Each relay has two of these terminals, 400,000 a year in all, which bring 95 A through a moulded wall to a switching contact. From the wall's inner face, a pocket 11.2 mm square, its corners rounded to 13.4 mm across, and 2.2 mm deep surrounds an 8.14 mm hole through 2.5 mm of phenolic; outside follow a 0.8 mm spring washer, a 4.76 mm nut, a cable lug up to 3 mm thick and a second 4.76 mm nut, all on a 5/16-24 UNF thread. A silver contact tip 7 mm across is brazed to the inner end, the outer nut is tightened to 6 N m, and the cable may pull 100 N sideways.

The current asks for copper and the quantity for cold heading, with the thread rolled. At the thread's root, about 6.6 mm across, 95 A is only 2.8 A/mm².

The head is 11 mm square with its corners rounded to 13.2 mm. The square keys into the pocket, so the stud cannot turn while its nuts are tightened from outside. At 2.4 mm thick it stands 0.2 mm proud of the pocket, and its flat top takes the tip.

Wall, washer, two nuts and the thickest lug add up to 15.8 mm. The shank is 17.5 mm long, so the outer nut is fully on the thread, and the end has a 0.8 mm chamfer to start it.

At 6 N m the clamping force is about 6 / (0.2 × 0.00794) = 3,800 N, or 100 MPa. Soft copper would stretch, so the metal must stay work-hardened and the brazing heat must be brief.

The model, in CadQuery:

```python
"""Power stud. The head's underside lies on z = 0; its top carries the fixed contact tip."""

import cadquery as cq

FLOOR_Z = 17.5
POWER_D = 7.94
HEAD_AF, HEAD_D, HEAD_H = 11, 13.2, 2.4  # square head with rounded corners


def square_head(flats, diameter):
    """The outline of a stud's head, and of its pocket."""
    return cq.Sketch().rect(flats, flats).circle(diameter / 2, mode="i")


head = cq.Workplane("XY").placeSketch(square_head(HEAD_AF, HEAD_D)).extrude(HEAD_H)
shank = (
    cq.Workplane("XY")
    .circle(POWER_D / 2)
    .extrude(-FLOOR_Z)
    .faces("<Z")
    .edges()
    .chamfer(0.8)
)
stud = head.union(shank)

result = stud
```
